Between a robot's forearm reducer and its wrist housing, a hollow link is needed that carries the load and lets cables through. The datum is the reducer's turning output face. That output is 110 mm across, and its twelve M5 screws come from behind on a 98 mm circle, reaching 10.5 mm past the face. The reducer's fixed case ends 15 mm behind it. The wrist housing's face lies 200 mm ahead, with a 58 mm H7 bore 5 mm deep, eight M6 threads on a 70 mm circle, a 6 mm pin 37 mm above the axis, midway between two of the threads, and a 48 mm cable passage. A zeroing gauge needs a 4 mm hole on top, 4 mm ahead of the datum. Worst loads are 875 N m in bending and 200 N m in twist. The yearly number is 900.

I make the link a round tube, since it is loaded from every side as it turns. It is A356, sand cast round one core, treated to T6 and turned from both ends.

At 100 mm outside and 84 mm inside, its section modulus is π/32 × (100⁴ − 84⁴)/100 = 49,300 mm³, so 875 N m gives 18 N/mm². The rear end flares to 118 mm. Without the flare, M5 holes on a 98 mm circle would break out of the 100 mm tube. A recess 4 mm deep centres it on the reducer's output.

The front end is a 14 mm wall with a 48 mm passage and a 58 mm pilot, 4 mm long. The M6 heads sit inside the tube, where dust can't pack round them, and a long key reaches them through the open rear before the reducer goes on.

The model, in CadQuery:

```python
"""Forearm. X runs forward from the elbow's axis, with Z up: the reducer's output face is at x = 240, the wrist housing's face at x = 440."""

import cadquery as cq

FIT = 0.04
LEAD_IN = 0.5
DOWEL_D = 6
DOWEL_DEPTH = 9
J4_OUTPUT_D, J4_OUTPUT_X = 110, 240
J4_SCREW_CIRCLE, J4_SCREW_COUNT, J4_SCREW_START = 98, 12, 15
THREAD_D, THREAD_PITCH, TAP_DEPTH, DRILL_DEPTH = 5, 0.8, 13, 15
TUBE_R, TUBE_BORE, TUBE_X, FLARE_R, FLARE_X = 50, 84, (236, 440), 59, (246, 272)
WRIST_PILOT, WRIST_BORE = (58, 4), 48
WRIST_SEAT, WRIST_WALL = 426, 424  # machined and cast inner faces of the front wall
WRIST_SCREW_CIRCLE, WRIST_SCREW_COUNT, WRIST_SCREW_START, WRIST_SCREW_HOLE = 70, 8, 22.5, 6.6
WRIST_DOWEL = (0, 37)
MARK_D, MARK_DEPTH, MARK_X = 4, 6, 244


def drilled(d, depth):
    """A drill's cut down from the origin, with its conical point below the depth."""
    return (
        cq.Workplane("XZ")
        .polyline([(0, 1), (d / 2, 1), (d / 2, -depth), (0, -depth - 0.3 * d)])
        .close()
        .revolve(360, (0, 0, 0), (0, 1, 0))
    )


# tube with its flare, wrist pilot and bores
pilot_r = (WRIST_PILOT[0] - FIT) / 2
pilot_x = TUBE_X[1] + WRIST_PILOT[1]
forearm = (
    cq.Workplane("XY")
    .moveTo(pilot_x, WRIST_BORE / 2)
    .lineTo(pilot_x, pilot_r - LEAD_IN)
    .lineTo(pilot_x - LEAD_IN, pilot_r)
    .lineTo(TUBE_X[1], pilot_r)
    .lineTo(TUBE_X[1], TUBE_R)
    .lineTo(FLARE_X[1], TUBE_R)
    .tangentArcPoint((FLARE_X[0], FLARE_R), relative=False)
    .lineTo(TUBE_X[0], FLARE_R)
    .lineTo(TUBE_X[0], J4_OUTPUT_D / 2 + LEAD_IN)
    .lineTo(TUBE_X[0] + LEAD_IN, J4_OUTPUT_D / 2)
    .lineTo(J4_OUTPUT_X, J4_OUTPUT_D / 2)
    .lineTo(J4_OUTPUT_X, TUBE_BORE / 2)
    .lineTo(WRIST_WALL, TUBE_BORE / 2)
    .lineTo(WRIST_WALL, TUBE_BORE / 2 - 1)
    .lineTo(WRIST_SEAT, TUBE_BORE / 2 - 1)
    .lineTo(WRIST_SEAT, WRIST_BORE / 2)
    .close()
    .revolve(360, (0, 0, 0), (1, 0, 0))
)

# threads for the reducer's output screws, with the drilled depth under them
threads = (
    cq.Workplane("YZ", origin=(J4_OUTPUT_X - 1, 0, 0))
    .polarArray(J4_SCREW_CIRCLE / 2, J4_SCREW_START, 360, J4_SCREW_COUNT)
    .circle(THREAD_D / 2)
    .extrude(TAP_DEPTH + 1)
)
forearm = forearm.cut(threads)
core = (
    drilled(THREAD_D - THREAD_PITCH, DRILL_DEPTH)
    .rotate((0, 0, 0), (0, 1, 0), -90)
    .translate((J4_OUTPUT_X, J4_SCREW_CIRCLE / 2, 0))
)
for k in range(J4_SCREW_COUNT):
    forearm = forearm.cut(core.rotate((0, 0, 0), (1, 0, 0), J4_SCREW_START + 360 * k / J4_SCREW_COUNT))

# clearance holes for the wrist screws
clearance = (
    cq.Workplane("YZ", origin=(WRIST_SEAT - 1, 0, 0))
    .polarArray(WRIST_SCREW_CIRCLE / 2, WRIST_SCREW_START, 360, WRIST_SCREW_COUNT)
    .circle(WRIST_SCREW_HOLE / 2)
    .extrude(TUBE_X[1] - WRIST_SEAT + 2)
)
forearm = forearm.cut(clearance)

# wrist dowel and zero mark
dowel = drilled(DOWEL_D, DOWEL_DEPTH).rotate((0, 0, 0), (0, 1, 0), 90).translate((TUBE_X[1], *WRIST_DOWEL))
mark = drilled(MARK_D, MARK_DEPTH).translate((MARK_X, 0, FLARE_R))
forearm = forearm.cut(dowel).cut(mark)

result = forearm
```
